The operator's console of a gear grinding machine, about 60 kg, turns by 90° on the end of a swinging arm. Design the pivot pin between them. Positions are from the underside of the console's neck.

- The neck is cast aluminium, with a 69.94 mm bore that reaches 50 mm upward. The pin is fixed in it, and there is open room above.
- Below, the arm's hub is 170 mm high with its bronze bush. The bush has a 70.08 mm bore down to 140 mm, which closes to about 70.01 mm when the bush is pressed into the hub.
- A washer, 60.5 mm inside and 4.76 mm thick, and an M60 × 2 lock nut, 16 mm high, keep the hub on. They must be tight and still leave the hub 0.2 mm of end play.
- Three cables of 14, 12 and 7 mm pass through the pivot.
- Someone may push the console's top edge with 300 N, 1,365 mm above the datum.
- Annual quantity: 40.

Cables run through the pivot, so the pin is hollow. Its 40 mm bore takes the three side by side with room to twist over 90°.

The upper 50 mm are 70 mm across and shrunk into the neck with 0.06 mm of interference. Aluminium can let go of steel in time, so an 82 mm head, 6 mm thick, rests on top of the neck's bore. Without it a loose pin would drop through. With it the pin must go in from above, and the journal below is 0.02 mm too large for the cold bore. So the neck is first heated by 100 °C, which opens its bore by 70 · 100 · 0.0000215 = 0.15 mm, and the pin drops in.

Below the neck the journal is 69.96 mm and runs in the fitted bush with about 0.05 mm of play. It ends in a shoulder at 170.2 mm. The nut clamps the washer against that shoulder and not against the hub, which keeps its 0.2 mm whatever the nut's torque. A 4 mm relief lets the thread run out before the shoulder.

A push at the top bends the pin under the neck with 300 · 1,365 / 30,100 = 14 MPa, which is little for C45. It is turned from bar in two chuckings.

CAD program (build123d, mm):

```python
"""Console pin. z = 0 is the underside of the neck, and z points down."""

import math
from build123d import *

OUTER_HUB = (150, (297, 462))
PIVOT_D = 70
BUSH = (80, 98, 5, 140)
PIVOT_THREAD = 60
PIVOT_BORE = 40
END_PLAY = 0.2


def outline(corners):
    """A face from its corners; a third number rounds that corner."""
    with BuildSketch(mode=Mode.PRIVATE) as shape:
        area = sum(a[0] * b[1] - a[1] * b[0] for a, b in zip(corners, [*corners[1:], corners[0]]))
        Polygon(*[tuple(c[:2]) for c in corners[::1 if area > 0 else -1]], align=None)
        for c in corners:
            if len(c) > 2 and c[2]:
                fillet(shape.vertices().sort_by_distance((c[0], c[1], 0))[0], c[2])
    return shape.sketch


def turned(profile, mode=Mode.ADD):
    """A section of (radius, z) turned about z."""
    revolve(Plane.XZ * outline(profile), Axis.Z, mode=mode)


def broken(corners, edge, root=0):
    """A section with its outer corners chamfered and its inner ones rounded to root; those on the axis stay."""
    corners = [c for c, last in zip(corners, [corners[-1], *corners]) if c != last]
    turn, result = sum(a[0] * b[1] - a[1] * b[0] for a, b in zip(corners, [*corners[1:], corners[0]])), []
    for last, c, following in zip([corners[-1], *corners], corners, [*corners[1:], corners[0]]):
        legs = [Vector(*other[:2]) - Vector(*c[:2]) for other in (last, following)]
        short, outer = min(leg.length for leg in legs), legs[1].normalized().cross(legs[0].normalized()).Z * math.copysign(1, turn) * bool(c[0] and len(c) == 2)
        if edge and outer > 0.9:
            result += [tuple(Vector(*c) + leg.normalized() * min(edge, 0.4 * short))[:2] for leg in legs]
        else:
            result.append((*c, root) if outer < -0.9 and short > 2 * root else c)
    return result


def shoulders(start, steps):
    """The outside of a shaft along z from start: each step is (diameter, the z at which it ends), and perhaps the radius there."""
    ends = [start, *(step[1] for step in steps)]
    return [corner for low, (d, *end) in zip(ends, steps) for corner in ((d / 2, low), (d / 2, *end))]


def stepped(start, steps, bore=0, edge=0, root=0):
    turned(broken([(bore / 2, start), *shoulders(start, steps), (bore / 2, steps[-1][1])], edge, root))


NECK_FOOT = OUTER_HUB[1][1] + BUSH[2]
NECK_BOSS = 50


def pivot_pin(start, seat, shoulder, *head):
    """A hollow pin along z: a tight fit as far as seat, then the journal, and beyond the shoulder the thread for its nut."""
    relief = shoulder + 4
    stepped(start, [*head, (PIVOT_D, seat), (PIVOT_D - 0.04, shoulder), (PIVOT_THREAD - 3, relief), (PIVOT_THREAD, relief + 20)], PIVOT_BORE, 1)


with BuildPart() as pin:
    pivot_pin(-NECK_BOSS - 6, 0, NECK_FOOT - OUTER_HUB[1][0] + END_PLAY, (PIVOT_D + 12, -NECK_BOSS))

result = pin.part
```
